Design the driven gear on the steering post of a small tow tractor. Heights count up from the post's shoulder. The post's seat is 42 mm, with a 12 mm key that stands 3 mm proud over heights 4 to 36; the inner ring of a tapered bearing sits at 40 mm, and about 1.6 kN of wheel load passes up to it from the shoulder. A pinion with 18 teeth of module 2 turns 108 mm away, at heights −1 to 19, and brings up to 150 Nm to the post. A lip seal for a 60 mm shaft sits at 29 to 39 mm. Steering must stop hard at 93° each way, against two fixed 10 mm pins on a 78 mm radius, 100.4° either side of straight ahead, whose ends hang down to 19 mm. The key points straight back. Grease and a cover protect the teeth; yearly need, 100.

With 108 mm between the axes and 18 teeth on the pinion, the gear has 2 × 108 / 2 − 18 = 90 teeth, a ratio of 5.

At 150 Nm the teeth carry 150 / 0.09 = 1670 N. An 18 mm face gives 1670 / (18 × 2 × 0.44) = 105 MPa at the root. The flanks see more: 2.5 × 190 × √(1670 / (18 × 36) × 6 / 5) = 835 MPa. 42CrMo4, quenched and tempered to 300 HB, bears about 770 MPa without end and 1000 MPa a million times, so it needs no case-hardening for a peak that comes now and then. The face lies inside the pinion's 20 mm, so small height errors don't matter.

A 60 mm hub rises from the toothed disc to 40 mm. It does three jobs: it carries the wheel load from shoulder to bearing, it is the seal's running surface, and it lengthens the key's seat. The key's side sees 7140 N / (20 × 3) = 119 MPa.

The hub enters the seal from below. A free lip is 1 to 2 mm narrower than its shaft, so a sharp 60 mm edge would cut it. The hub's top edge therefore has a smooth chamfer, 2 mm deep at 30° to the axis, from 36.5 to 40 mm, and meets the lip with 56 mm. Once in place, the lip runs near the seal's middle, at about 34 mm, on the full 60 mm below the chamfer. The 56 mm top face still carries the bearing's inner ring.

For the stops, a reamed hole on the 78 mm radius, opposite the keyway, takes a pressed 10 mm pin. It leaves 4.5 mm to the tooth roots.

The blank is turned, then hobbed, and the keyway is broached straight through.

CAD program (build123d, mm):

```python
"""Steering gear. z counts up from the floor: the post's shoulder, the brief's zero, is at 295. +x points straight back."""

from math import acos, cos, degrees, pi, radians, sin, tan
from build123d import *

HUB_D = 60
SEAL_LEAD = (2, 3.5)  # depth and height of the chamfer that opens the seal's lip, 30 degrees to the axis
PRESS = 0.03
KEYWAY = {5: 2.3, 6: 2.8, 12: 3.3}  # DIN 6885: depth in the hub, by the key's width
STEER_M = 2
STEER_TEETH = 90
STEER_FACE = 18
STEER_GEAR_Z = 295
LOWER_BEARING_Z = 335
GEAR_SEAT = 42
STOP_R, STOP_PIN = 78, 10
BACKLASH = 0.12
UP = (Align.CENTER, Align.CENTER, Align.MIN)


def polar(radius, angle):
    return radius * cos(radians(angle)), radius * sin(radians(angle))


def rod(diameter, z0, z1, at=((0, 0),), mode=Mode.ADD):
    with Locations(*[(x, y, min(z0, z1)) for x, y in at]):
        Cylinder(diameter / 2, abs(z1 - z0), align=UP, mode=mode)


def drill(diameter, z0, z1, at=((0, 0),)):
    rod(diameter, z0, z1, at, Mode.SUBTRACT)


def stepped(start, steps, bore=False, lead=0.5):
    """(radius, z) along a turned face. Each step is (diameter, z where it ends); every outer corner has a lead-in chamfer, unless lead is 0."""
    sign, points = -1 if bore else 1, []
    for k, (diameter, end) in enumerate(steps):
        for z, neighbour, way in ((steps[k - 1][1] if k else start, k - 1, 1), (end, k + 1, -1)):
            drop = min(lead, sign * (diameter - steps[neighbour][0]) / 2) if 0 <= neighbour < len(steps) else lead
            points += [(diameter / 2 - sign * drop, z), (diameter / 2, z + way * drop)][::way] if drop > 0 else [(diameter / 2, z)]
    points = [(round(r, 4), round(z, 4)) for r, z in points]
    return [p for k, p in enumerate(points) if not k or p != points[k - 1]]


def turned(outside, inside=None):
    """The body of revolution between two profiles."""
    with BuildSketch(Plane.XZ) as half:
        with BuildLine():
            Polyline(*outside, *(inside[::-1] if inside else [(0, outside[-1][1]), (0, outside[0][1])]), close=True)
        make_face()
    revolve(half.sketch, Axis.Z)


def half_tooth(module, count, r, shift=0.0, backlash=BACKLASH / 2):
    """Half the angle that an involute tooth of 20 degrees spans at this radius."""
    pitch, angle = module * count / 2, radians(20)
    involute = lambda at: tan(roll := acos(min(pitch * cos(angle) / at, 1))) - roll
    return degrees((module * (pi / 2 + 2 * shift * tan(angle)) - backlash) / (2 * pitch) + involute(pitch) - involute(r))


def teeth(module, count, shift=0.0):
    """Involute spur teeth; one tooth is centred on +x."""
    tip, root = module * (count / 2 + 1 + shift), module * (count / 2 - 1.25 + shift)
    low, step = root + 0.3 * module, 360 / count
    middle, edges = (low + tip) / 2, []
    for k in range(count):
        at = lambda r, side, turn=k * step: polar(r, turn + side * half_tooth(module, count, r, shift))
        edges += [Edge.make_three_point_arc(at(low, -1), at(middle, -1), at(tip, -1)), Edge.make_line(at(tip, -1), at(tip, 1)),
                  Edge.make_three_point_arc(at(tip, 1), at(middle, 1), at(low, 1)),
                  Edge.make_three_point_arc(at(low, 1), polar(root, (k + 0.5) * step), at(low, -1, (k + 1) * step))]
    return Face(Wire(edges))


def hub_keyway(key, z0, z1):
    """DIN 6885 keyway in a bore, toward +x."""
    with Locations((0, 0, z0)):
        Box(key[0] / 2 + KEYWAY[key[1]], key[1], z1 - z0, align=(Align.MIN, Align.CENTER, Align.MIN), mode=Mode.SUBTRACT)


POST_KEY = (GEAR_SEAT, 12, 8, 32, 5, STEER_GEAR_Z + 20)


def gear_blank(module, count, shift=0.0):
    return module * (count + 2 + 2 * shift)


STEER_GEAR_FORM = (stepped(STEER_GEAR_Z, [(gear_blank(STEER_M, STEER_TEETH), STEER_GEAR_Z + STEER_FACE), (HUB_D, LOWER_BEARING_Z)], lead=0)[:-1]
                   + [(HUB_D / 2, LOWER_BEARING_Z - SEAL_LEAD[1]), (HUB_D / 2 - SEAL_LEAD[0], LOWER_BEARING_Z)],
                   stepped(STEER_GEAR_Z, [(GEAR_SEAT, LOWER_BEARING_Z)], True))

with BuildPart() as gear:
    turned(*STEER_GEAR_FORM)
    extrude(teeth(STEER_M, STEER_TEETH), LOWER_BEARING_Z, dir=(0, 0, 1), mode=Mode.INTERSECT)
    hub_keyway(POST_KEY, STEER_GEAR_Z, LOWER_BEARING_Z)
    drill(STOP_PIN - PRESS, STEER_GEAR_Z, LOWER_BEARING_Z, [(-STOP_R, 0)])

result = gear.part
```
